At 60,000 rpm and in any mounting position, this part must clamp a ball bearing on the shaft of a vacuum pump and also carry oil to it from a felt wick. From the bearing's outer face, the 8.002 mm journal runs on for 3 mm and an M6 × 1 right-handed stud ends at 13.5 mm; the bearing's inner ring is 12.5 mm across. The wick's two tongues stand 9 mm apart at 11.7 to 14.7 mm, a fixed ring with a 15 mm bore surrounds the space from 2 to 9 mm, and a cover closes it at 20 mm. Seen from the cover, the shaft turns anticlockwise; 1,500 pumps a year use one each.

Spinning can do the pumping. Oil on a rotating cone is driven toward its wide end, so the outside widens from 9 mm at the wick to 12 mm at the bearing. At a radius of 5 mm the acceleration is 6,283² × 0.005 = 197,000 m/s². The 6° slope turns about a tenth of that along the surface, some 2,000 times gravity, so the mounting position does not matter.

The cone is 9.1 to 9.7 mm across where the tongues stand 9 mm apart, so they always touch it lightly. Their drag acts clockwise and tightens the right-handed thread.

A thread centres poorly at this speed. An 8.01 mm pilot on the journal, with 0.008 mm of play, does the centring.

The 12 mm end face presses only on the bearing's inner ring. Flats 8 mm apart at the narrow end lie beyond the 15 mm ring, where a socket can reach them. The 19 mm length leaves 1 mm to the cover.

It is turned from 303, with pilot, thread and bearing face cut in one chucking so that they run true.

CAD program (CadQuery, mm):

```python
"""Oil nut. Clamps the bearing to the shaft; oil from the wick climbs its cone into the bearing, and the wick's drag tightens it."""

import cadquery as cq

PILOT_FIT = 0.01
FINE = 1
BEARING_BORE = 8
NUT_PILOT = 3.5  # the journal runs on into the oil nut, and centres it
STUD_D = 6
NUT_D, NUT_TIP_D, NUT_CONE, NUT_L, NUT_FLATS, NUT_TAP = 12, 9, 15, 19, 8, 15.5
FOOT_CHAMFER, TIP_CHAMFER = 0.2, 0.3

outer_r, tip_r = NUT_D / 2, NUT_TIP_D / 2
pilot_r = (BEARING_BORE + PILOT_FIT) / 2
stud_r, tap_r = STUD_D / 2, (STUD_D - FINE) / 2

nut = (
    cq.Workplane("XZ")
    .polyline([
        # outside, from the foot up
        (outer_r - FOOT_CHAMFER, 0),
        (outer_r, FOOT_CHAMFER),
        (outer_r, 1),
        (tip_r, NUT_CONE),
        (tip_r, NUT_L - TIP_CHAMFER),
        (tip_r - TIP_CHAMFER, NUT_L),
        # inside, from the tip down
        (tap_r, NUT_L),
        (tap_r, NUT_TAP),
        (stud_r, NUT_TAP),
        (stud_r, NUT_PILOT),
        (pilot_r, NUT_PILOT),
        (pilot_r, FOOT_CHAMFER),
        (pilot_r + FOOT_CHAMFER, 0),
    ])
    .close()
    .revolve(360, (0, 0), (0, 1))
)

# six flats on the tip, the first facing +x
flats = (
    cq.Workplane("XY", origin=(0, 0, NUT_CONE))
    .polarArray((NUT_FLATS + NUT_D) / 2, 0, 360, 6)
    .box(NUT_D, NUT_D, NUT_L, centered=(True, True, False))
)

result = nut.cut(flats)
```
